- Mounts a geared servo so that its pinion can be set to the right depth in a rack.
- Reducer: 90 mm square flange, pilot 80 mm and 10 long, four M6 threads 14 deep on a 100 mm circle at 45 degrees.
- Machine wall: M6 threads at 106 mm toward the rack and 60 mm along it, around a 78 mm hole for the pinion, whose centre lies 2.5 mm farther from the rack than theirs.
- The rack's seat lies 50 mm beyond the wall's face. The reducer's flange must lie 62 mm from that seat.
- The pinion must move at least 2 mm either way, toward and away from the rack. A separate screw pushes the plate toward it.
- Tooth force along the rack: 1,700 N rated, 5,100 N peak in an emergency stop; 1,970 N apart and, as the teeth are helical, 1,810 N along the pinion's axis at peak.
- Two per machine, 80 a year.

The distances settle the thickness: 62 - 50 = 12 mm. The 10 mm pilot then sits wholly in the plate's 80 mm reamed bore and doesn't touch the wall.

Four slots point toward the rack and would give 2.5 mm of travel either way, but the 12 mm washers under the screws' heads meet the reducer's flange after 2 mm. That is just what is asked, with none to spare. The slots lie at 106 mm, outside the reducer's 90 mm flange, so the outline becomes 124 x 92 mm. That leaves 6 mm of metal beside the bore, which is why I use C45 and not aluminium. It is milled from flat bar in two set-ups and blackened.

The reducer's screws go in from the pinion's side, with their heads sunk 6.5 mm so that the plate lies flat on the wall.

Each of the four M6 screws holds by friction about 8 kN x 0.15 = 1.2 kN. The tooth force acts 32 mm from the pinion's axis, so it also twists the plate, by 54 N m when rated. With that and the force apart, the most loaded screw takes about 0.68 kN at the rated force and 2.0 kN at peak. The grip is thus about 1.7 times the rated load, even with the pull along the axis, but the 5.1 kN peak will shift the plate by 0.3 mm along the rack until the screws bear on the slots. That leaves the tooth depth unchanged only while the separate screw stays locked against the plate; without it, the 1.97 kN would push the pinion away from the rack. Such slips can also work the screws loose, so with ordinary screws the plate doesn't hold the peak as it must. The plate can stay, but its four screws must be of class 12.9, tightened to 17 N m. Each then clamps with about 16 kN, less 0.45 kN for the pull along the axis, and holds 15.5 kN x 0.15 = 2.3 kN against the 2.0 kN. That leaves little to spare: it should be tested, and the screws checked for tightness after such a stop.

The part in build123d (millimetres):

```python
"""Drive plate."""

import math
from functools import cache
from build123d import *

CLEAR = {3: 3.4, 4: 4.5, 5: 5.5, 6: 6.6, 8: 9, 10: 11, 12: 13.5, 16: 17.5}
SINK = {4: 8, 5: 10, 6: 11, 8: 15}  # counterbores for ISO 4762
LEAD_IN = 0.5
GEAR_PILOT = 80
GEAR_BOLTS = 100
DRIVE_L, DRIVE_W, DRIVE_T, DRIVE_BOLTS, DRIVE_SLIDE = 124, 92, 12, (106, 60), 5
UP = (0, 0, 1)
DOWN = (0, 0, -1)
RIGHT = (1, 0, 0)
BACK = (0, 1, 0)
HANGING = (Align.CENTER, Align.CENTER, Align.MAX)


def row(count, pitch, middle=0):
    return [middle + (i - (count - 1) / 2) * pitch for i in range(count)]


def grid(xs, ys, zs):
    xs, ys, zs = (v if isinstance(v, (list, tuple)) else [v] for v in (xs, ys, zs))
    return [(x, y, z) for x in xs for y in ys for z in zs]


def pair(pitch, middle=0):
    return row(2, pitch, middle)


def on_circle(d, count, z, first=0):
    return [(d / 2 * math.cos(a), d / 2 * math.sin(a), z) for a in (math.radians(first + 360 * i / count) for i in range(count))]


def place(origin, z=UP, x=None):
    return Plane(origin=origin, z_dir=z, x_dir=x or (BACK if z[0] else RIGHT)).location


def facing(points, way):
    return [place(p, way) for p in points]


def drilled(points, way, d, depth):
    """Holes in the face that looks that way."""
    with Locations(*facing(points, way)):
        Cylinder(d / 2, depth, align=HANGING, mode=Mode.SUBTRACT)


def lead_in(points, way, d):
    with Locations(*facing(points, way)):
        Cone(d / 2 - LEAD_IN, d / 2 + LEAD_IN, 2 * LEAD_IN, align=HANGING, mode=Mode.SUBTRACT)


def counterbored(points, way, m, through, depth=None):
    drilled(points, way, CLEAR[m], through)
    drilled(points, way, SINK[m], depth or m + 0.5)


def reamed(points, way, d, depth):
    drilled(points, way, d, depth)
    lead_in(points, way, d)


def drive_bolts(across, z):
    return grid(*(pair(v) for v in DRIVE_BOLTS[:: -1 if across else 1]), z)


def drive_plate(across):
    """Takes the reducer's pilot (80 H7); its slots run toward the rack."""
    with BuildPart() as p:
        Box(*(DRIVE_L, DRIVE_W)[:: -1 if across else 1], DRIVE_T, align=HANGING)
        fillet(p.edges().filter_by(Axis.Z), 4)
        reamed([(0, 0, 0)], UP, GEAR_PILOT, DRIVE_T)
        counterbored(on_circle(GEAR_BOLTS, 4, -DRIVE_T, 45), DOWN, 6, DRIVE_T)
        with BuildSketch():
            with Locations(drive_bolts(across, 0)):
                SlotCenterToCenter(DRIVE_SLIDE, CLEAR[6])
        extrude(amount=-DRIVE_T, mode=Mode.SUBTRACT)
    return p.part


@cache
def make_drive_plate():
    return drive_plate(False)


result = make_drive_plate()
```
